- Tall upright at the back of a side guard; it carries a waist rail and a clear pane above it.
- Heights are from the floor. The post stands on a 40 mm high, 40 mm wide floor rail. A 2 mm cap closes its top, at 1,920 overall.
- A waist rail, 40 × 40, meets its front face with its centre at 830.
- The pane is 6 thick, from 850.5 to 1,916. Its edge goes 10 deep into the front face, in a rubber channel 8.2 wide and 12.3 deep.
- A tie to the neighbouring cabinet meets the inner side at 240 on one guard and at 305 on the other.
- Load: someone leans sideways on the rail with 1 kN.
- Joints must be adjustable on site. Clean room.
- 80 a year, for left and right guards.

The lean bends the post most at the lower tie: 1 kN × (830 − 240) = 590 Nm. A slotted 40 × 40 section in 6063-T6 has about 5,320 mm³ of section modulus, so it sees 111 MPa, against a yield of roughly 200.

An extruded profile suits this post because the slots do several jobs. They are 8.2 wide at the mouth and 12.3 deep, so the front one takes the pane's rubber channel directly. The two at the sides take sliding nuts for the joint plates and the tie at any height, so one post serves both guards without a single drilled hole.

Behind 4 mm lips each slot widens to 20.4 for the nuts. Hollow corners save weight where solid metal isn't needed, and the 6.8 mm core hole holds the cap's peg.

The bar is sawn square at both ends to 1,878, which is 1,920 less the floor rail and the cap, and anodised.

CAD program (OpenSCAD, mm):

```openscad
// Rear post. z = 0 is its foot, which stands on the floor rail, 40 above the floor.

$fn = 96;

PROFILE = 40;
SLOT_W = 8.2;
SLOT_LIP = 4;
SLOT_DEEP = 12.3;
CORE_D = 6.8;
CAP_T = 2;
GUARD_H = 1920;
HALF = PROFILE / 2;
REAR_POST_L = GUARD_H - CAP_T - PROFILE;
CORNER_R = 3;
eps = 0.01;

module slot() {
    lip = HALF - SLOT_LIP;
    root = HALF - SLOT_DEEP;
    half_slot = [
        [root, 5.7],
        [root + 4.5, 10.2],
        [lip, 10.2],
        [lip, SLOT_W / 2],
        [HALF + eps, SLOT_W / 2]
    ];
    polygon(concat(
        [for (p = half_slot) [p.x, -p.y]],
        [for (i = [len(half_slot) - 1 : -1 : 0]) half_slot[i]]
    ));
}

// 40 x 40 aluminium profile with four 8 mm slots, along +z
module slotted_profile(length) {
    linear_extrude(height = length)
        difference() {
            offset(r = CORNER_R)
                square(PROFILE - 2 * CORNER_R, center = true);
            circle(d = CORE_D);
            for (a = [0 : 90 : 270])
                rotate(a) slot();
            for (x = [-15, 15], y = [-15, 15])
                translate([x, y]) square(5.5, center = true);
        }
}

slotted_profile(REAR_POST_L);
```
